Background: the outer, high-voltage winding of one phase in a 2000 kVA oil-filled transformer, 6000 V in star.

- 3464 V and 192 A at 50 Hz; the core gives 16.5 V a turn.
- Five tappings over about ±5 %, made by bridging a break in the winding. Their leads start on the side away from the low-voltage bars.
- Tests: 60 kV impulse, 25 kV for one minute.
- Loss up to 2.5 kW at 75 °C; mean rise up to 65 K, with oil flowing by itself.
- Fault: 3.4 kA for 2 s, with low axial force against a low-voltage foil 680 mm high at the same mid-height.
- Inside it: a barrier of 173 mm outer radius, drawn out 24 mm toward the low-voltage bars. Oil must rise between.
- End rings 700 mm apart; the yokes are 30 mm beyond each end.
- Next coil: axis 450 mm away, with a 4 mm barrier midway.
- 600 pieces a year.

3464/16.5 gives 210 turns. Steps of five turns are 2.4 % each, so 220 turns in four layers of 55 reach ±4.8 %.

Each turn is four enamelled copper strips, 11.5 x 2 mm, one over another. Together they have 92 mm² and carry 2.1 A/mm². With turns averaging 1.3 m the winding has about 0.062 Ω and loses 192² × 0.062 = 2.3 kW. The strips change places at the middle of each layer, so that they share the current.

The break and its taps are at mid-height in the outermost layer. Leads can be brazed on there, and turns left out at the middle keep top and bottom balanced, which limits axial fault force.

A 6 mm duct after the second layer gives every layer one face in oil, except over 30° at the low-voltage bars: there the turns cross the duct, and the second and third layers have none. The copper is 660 mm high: 20 mm of paper strip at each end puts it 50 mm from the yokes. Its 220 mm radius leaves 3 mm to the barrier between coils.

The part in FreeCAD (millimetres):

```python
"""HV winding. 220 turns of four enamelled strips in four layers. The outer layer ends at the star point; it is broken at half height,
and tapped at the break and five and ten turns to each side of it."""

import math
import FreeCAD as App
import Part
from FreeCAD import Vector

COIL_H, BULGE = 700, 24  # the coils bulge toward the LV side over their two lead bars
HV_MARGIN = 20
LV_R1 = 165
DUCT = 6
BARRIER_T = 2
BARRIER_R = LV_R1 + DUCT
HV_R0, HV_DUCT_R, HV_R1 = BARRIER_R + BARRIER_T + DUCT, 196.5, 220
HV_DUCT_SHUT = 15


def polar(radius, degrees):
    return radius * math.cos(math.radians(degrees)), radius * math.sin(math.radians(degrees))


def coil_outline(radius):
    right0, right1 = Vector(radius, 0, 0), Vector(radius, BULGE, 0)
    left0, left1 = Vector(-radius, 0, 0), Vector(-radius, BULGE, 0)
    edges = [
        Part.LineSegment(right0, right1).toShape(),
        Part.Arc(right1, Vector(0, BULGE + radius, 0), left1).toShape(),
        Part.LineSegment(left1, left0).toShape(),
        Part.Arc(left0, Vector(0, -radius, 0), right0).toShape(),
    ]
    return Part.Face(Part.Wire(edges))


def coil_band(inner, outer):
    return coil_outline(outer).cut(coil_outline(inner))


def lead_sector(y, half_angle):
    """The wedge toward +Y, from a point on the Y axis."""
    x, rise = polar(2 * HV_R1, 90 - half_angle)
    points = [Vector(0, y, 0), Vector(x, y + rise, 0), Vector(-x, y + rise, 0)]
    return Part.Face(Part.makePolygon(points + points[:1]))


height = COIL_H - 2 * HV_MARGIN

duct = coil_band(HV_DUCT_R, HV_DUCT_R + DUCT).cut(lead_sector(BULGE, HV_DUCT_SHUT))
part = coil_band(HV_R0, HV_R1).cut(duct).extrude(Vector(0, 0, height))

result = part
Part.show(result)
```
